- Closes the underside of a pool cleaner's dry motor case and carries its circuit board. Water 2.5 m deep outside: 0.025 MPa.
- Datum: the case's flange face; x across, y forward, z up into the case, mm.
- Case wall, 2.8 thick (2.0 at the ends, x ±110), outer faces: x ±110 for y ±25.5, and x ±50 back to y −121. Flange edges: x ±113.5, y ±36; x ±60.5, y −131.5.
- Holes for 3 mm screws: (0, 31), (0, −126.5), (±52, 31), (±104, ±31), (±55.5, −31), (±55.5, −73), (±55.5, −118).
- Gasket under the wall: 2 thick, 2.8 wide, to be squeezed to 1.6.
- Case feet, 12 wide at x ±80, overlap the flange's edge and hang 1.9 below its face.
- Board: centre (0, −81), holes at ±38.5, ±28.5, underside at z 4.4.
- Gear motors come down to z 8.
- 30,000 a year.

The squeeze must not depend on how hard the screws are driven. So the rim, 4.4 mm thick, lies directly on the flange, and the area inside it is sunk by 1.6 mm: the gasket's squeezed height. All screw holes lie outside the seal.

That leaves a 2.8 mm plate over a 94 mm clear width. As a simply supported plate it sees about 0.49 × 0.025 × 94² / 2.8² = 14 MPa, without counting its ribs. Glass-filled polypropylene bears that and keeps its shape under steady load.

A lip 1.75 mm thick stands just inside the case wall. It stiffens the edge and forms the gasket groove's inner side. It ends at z 5.4, below the gear motors. Low ribs cross the plate.

Four posts, 6 mm high, carry the board; their pilot holes stop 1.8 mm short of the wet side. Notches in the rim clear the feet. It is injection moulded without slides.

CAD program (build123d, mm):

```python
"""Motor floor; here the case's flange face lies at z = -26, not at 0. Closes the case and carries the board. The screws clamp its rim on the flange, the gasket lies in a groove, and a tall lip stiffens it."""

import math
from build123d import *

WALL = 2.8  # of all shells
LEAST = 0.6
PILOT_3, CLEAR_3, BOSS_3 = 2.4, 3.4, 6.6  # diameters for the 3 mm screws: pilot hole, clearance hole and boss
CASE_X = 110
CASE_Y = 25.5
STEM_X = 50
STEM_Y = -121
FLANGE_Z = -26
FLANGE_W = 10.5
FLANGE_END = 3.5
GASKET_GAP = 1.6
GROOVE_EDGES = (1.2, -3.2)
FLOOR_LIP = 7
FLOOR_Z = FLANGE_Z - GASKET_GAP
FLOOR_SCREWS = [(0, 31), (0, -126.5), *((s * x, y) for s in (1, -1) for x, y in ((52, 31), (104, 31), (104, -31), (55.5, -31), (55.5, -73), (55.5, -118)))]
FEET = [(s * 80, t * 43) for s in (1, -1) for t in (1, -1)]
BOARD_Y = -81
BOARD_UP = 6
BOARD_SCREWS = [(s * 38.5, t * 28.5) for s in (1, -1) for t in (1, -1)]


def tan(degrees):
    return math.tan(math.radians(degrees))


def both(half):
    """An outline that is symmetric about u = 0, from its right half."""
    return [*half, *((-p[0], *p[1:]) for p in reversed(half))]


def shifted(points, by):
    """A closed outline of corners (u, v) or (u, v, radius), grown all round."""
    way = math.copysign(1, sum(a[0] * b[1] - b[0] * a[1] for a, b in zip(points, [*points[1:], points[0]])))
    out = []
    for a, p, b in zip([points[-1], *points], points, [*points[1:], points[0]]):
        u, v = Vector(p[0] - a[0], p[1] - a[1]).normalized(), Vector(b[0] - p[0], b[1] - p[1]).normalized()
        step = Vector(u.Y + v.Y, -u.X - v.X) * (way * by / (1 + u.dot(v)))
        out.append((p[0] + step.X, p[1] + step.Y, *(r + by * way * math.copysign(1, u.cross(v).Z) for r in p[2:])))
    return out


def sketch(points, plane=Plane.XY):
    """A face from corners (u, v), or (u, v, radius) where one is rounded."""
    runs = []
    for a, p, b in zip([points[-1], *points], points, [*points[1:], points[0]]):
        at = Vector(*p[:2])
        u, v = (Vector(*a[:2]) - at).normalized(), (Vector(*b[:2]) - at).normalized()
        if len(p) > 2 and p[2] > 0:
            half = math.acos(u.dot(v)) / 2
            back = p[2] / math.tan(half)
            runs.append([at + u * back, at + (u + v).normalized() * (p[2] / math.sin(half) - p[2]), at + v * back])
        else:
            runs.append([at])
    edges = []
    for run, following in zip(runs, [*runs[1:], runs[0]]):
        edges += [Edge.make_three_point_arc(*run)] if len(run) > 1 else []
        edges += [Edge.make_line(run[-1], following[0])] if (run[-1] - following[0]).length > 1e-6 else []
    face = Face(Wire(edges))
    return plane * (face if face.normal_at().Z > 0 else -face)


def rectangle(w, h, r=0, at=(0, 0)):
    return [(at[0] + i * w / 2, at[1] + j * h / 2, *([r] if r else [])) for i, j in ((1, -1), (1, 1), (-1, 1), (-1, -1))]


def prism(points, start, end, draft=0, plane=Plane.XY):
    """The outline at start, drawn along the plane's normal to end; draft narrows it on the way, a negative one widens it."""
    if draft < 0:
        return prism(shifted(points, abs(end - start) * tan(-draft)), end, start, -draft, plane)
    face, way = sketch(points), Vector(0, 0, abs(end - start))
    solid = Solid.extrude_taper(face, way, draft) if draft else Solid.extrude(face, way)
    return plane * (Pos(0, 0, start) * (solid if solid.center().Z * (end - start) > 0 else solid.mirror(Plane.XY)))


def turned(points, plane=Plane.XY):
    """A section of corners (r, z) or (r, z, radius), revolved about the plane's normal."""
    return plane * Solid.revolve(sketch(points, Plane.XZ), 360, Axis.Z)


def pin(d, start, end, draft=LEAST, at=(0, 0), plane=Plane.XY):
    """A round boss or core, d across at start; draft narrows it toward end."""
    return plane * (Pos(*at) * turned([(0, start), (d / 2, start), (d / 2 - abs(end - start) * tan(draft), end), (0, end)]))


def case_plan(grow, ends):
    return both([(STEM_X + grow, STEM_Y - grow, grow + 5), (STEM_X + grow, -CASE_Y - grow), (CASE_X + ends, -CASE_Y - grow), (CASE_X + ends, CASE_Y + grow)])


groove, lip = (case_plan(edge, edge) for edge in GROOVE_EDGES)
posts = [(x, BOARD_Y + y) for x, y in BOARD_SCREWS]
with BuildPart() as floor:
    add(prism(case_plan(FLANGE_W, FLANGE_END), FLANGE_Z, FLOOR_Z - WALL, LEAST))
    add([prism(groove, FLOOR_Z, FLANGE_Z), *(prism(rectangle(15, 8, at=(x, math.copysign(CASE_Y + FLANGE_W + 2.4, y))), FLOOR_Z - 0.8, FLANGE_Z) for x, y in FEET)], mode=Mode.SUBTRACT)
    add(prism(lip, FLOOR_Z, FLOOR_Z + FLOOR_LIP, LEAST) - prism(shifted(lip, -1.75), FLOOR_Z, FLOOR_Z + FLOOR_LIP, -LEAST))
    add([*(prism(rectangle(2 * STEM_X - 8, 1.6, at=(0, y)), FLOOR_Z, FLOOR_Z + 2.5) for y in (-95, -67, -35)), *(prism(rectangle(1.6, 2 * CASE_Y - 8, at=(x, 0)), FLOOR_Z, FLOOR_Z + 2.5) for x in (-78, -46, 0, 46, 78)),
         *(pin(BOSS_3, FLOOR_Z, FLOOR_Z + BOARD_UP, at=at) for at in posts)])
    add([*(pin(PILOT_3, FLOOR_Z + BOARD_UP, FLOOR_Z - 1, at=at) for at in posts), *(pin(CLEAR_3, FLOOR_Z - WALL, FLANGE_Z, 0, at) for at in FLOOR_SCREWS)], mode=Mode.SUBTRACT)

result = floor.part
```
